The rotating shell of a drone's lift motor joins magnets, shaft and propeller, at up to 4,000 rpm, 10 N m and 238 N of lift. Measured up from the magnets' lower edge, it holds a 190 g magnet ring 90.94 mm across and 28.5 mm long round a fixed stator, whose coils end at 27.5 mm; a fixed rim 94 mm across lies 1 mm below. The shaft has a 13.04 mm seat, and its 16 mm head rests on the propeller's seat at 40 mm, where the hub takes four M4 screws on a 30 mm circle; the windings need cooling air, the motor works in rain, and 900 are made a year.

Magnets, shaft and propeller must run true to one another, so the magnet seat (91 mm) and the shaft bore (13 mm, a 0.04 mm press) are turned in one chucking from 6061-T6.

The skirt is 1.5 mm thick. At 4,000 rpm a 190 g magnet ring pulls it with about 230 N round the hoop: 230 / 43 mm² = 5 MPa.

The top is a 3 mm web, 1 mm clear of the coils. Six windows between radii of 26 and 42 mm let air through and leave six spokes 8 mm wide. Peak torque puts 49 N on each, and 49 × 8 / 32 mm³ = 12 MPa.

A boss 40 mm across rises to the propeller's seat. It gives the shaft a long seat and the four M4 threads 11.5 mm of depth. The lift goes from the boss straight into the shaft's head, so the press fit doesn't carry it.

The part in FreeCAD (millimetres):

```python
"""Bell. The magnets' lower edge, from which the brief measures, lies at z = 30."""

import math

import FreeCAD as App
import Part
from FreeCAD import Vector

LEAD_IN = 0.5
MOTOR_D = 94
BELL_Z, BELL_CEILING, BELL_TOP, BELL_BORE, BELL_CHAMFER = 30, 58.5, 61.5, 91, 1.5
BELL_BOSS_D, HUB_Z = 40, 70
BELL_WINDOWS, BELL_WINDOW_R, BELL_SPOKE, WINDOW_CORNER = 6, (26, 42), 8, 3.5
SHAFT_SEAT = 13
PROP_PCD = 30
Z_AXIS = Vector(0, 0, 1)


def grid(across, along, x=0, y=0):
    """The four corners of a hole pattern."""
    return [(x + i * across / 2, y + j * along / 2) for i in (-1, 1) for j in (-1, 1)]


def ring(pcd):
    """Four holes on a circle, off the axes."""
    return grid(pcd / math.sqrt(2), pcd / math.sqrt(2))


def at_height(points, z):
    return [(x, y, z) for x, y in points]


def bore(part, places, d, depth):
    """Holes that run down from these places, in the given part."""
    return part.cut([Part.makeCylinder(d / 2, depth, Vector(x, y, z - depth)) for x, y, z in places])


def turned(points):
    """A solid of revolution about z, from its half section."""
    section = [Vector(r, 0, z) for r, z in points]
    face = Part.Face(Part.makePolygon(section + section[:1]))
    return face.revolve(Vector(0, 0, 0), Z_AXIS, 360)


def bell_windows():
    base, height = Vector(0, 0, BELL_CEILING), BELL_TOP - BELL_CEILING
    openings = Part.makeCylinder(BELL_WINDOW_R[1], height, base)
    openings = openings.cut(Part.makeCylinder(BELL_WINDOW_R[0], height, base))
    for k in range(BELL_WINDOWS // 2):
        spoke = Part.makeBox(MOTOR_D, BELL_SPOKE, height, Vector(-MOTOR_D / 2, -BELL_SPOKE / 2, BELL_CEILING))
        spoke.rotate(Vector(0, 0, 0), Z_AXIS, k * 360 / BELL_WINDOWS)
        openings = openings.cut(spoke)
    windows = []
    for window in openings.Solids:
        corners = [e for e in window.Edges if e.BoundBox.ZLength > height / 2]
        windows.append(window.makeFillet(WINDOW_CORNER, corners))
    return windows


rim, boss, hole, c = MOTOR_D / 2, BELL_BOSS_D / 2, SHAFT_SEAT / 2, LEAD_IN
bell = turned([(BELL_BORE / 2 + c, BELL_Z), (rim, BELL_Z), (rim, BELL_TOP - BELL_CHAMFER), (rim - BELL_CHAMFER, BELL_TOP), (boss, BELL_TOP), (boss, HUB_Z - c), (boss - c, HUB_Z),
               (hole + c, HUB_Z), (hole, HUB_Z - c), (hole, BELL_CEILING), (BELL_BORE / 2, BELL_CEILING), (BELL_BORE / 2, BELL_Z + c)])
bell = bell.cut(bell_windows())
bell = bore(bell, at_height(ring(PROP_PCD), HUB_Z), 4, HUB_Z - BELL_CEILING)

result = bell
Part.show(result)
```
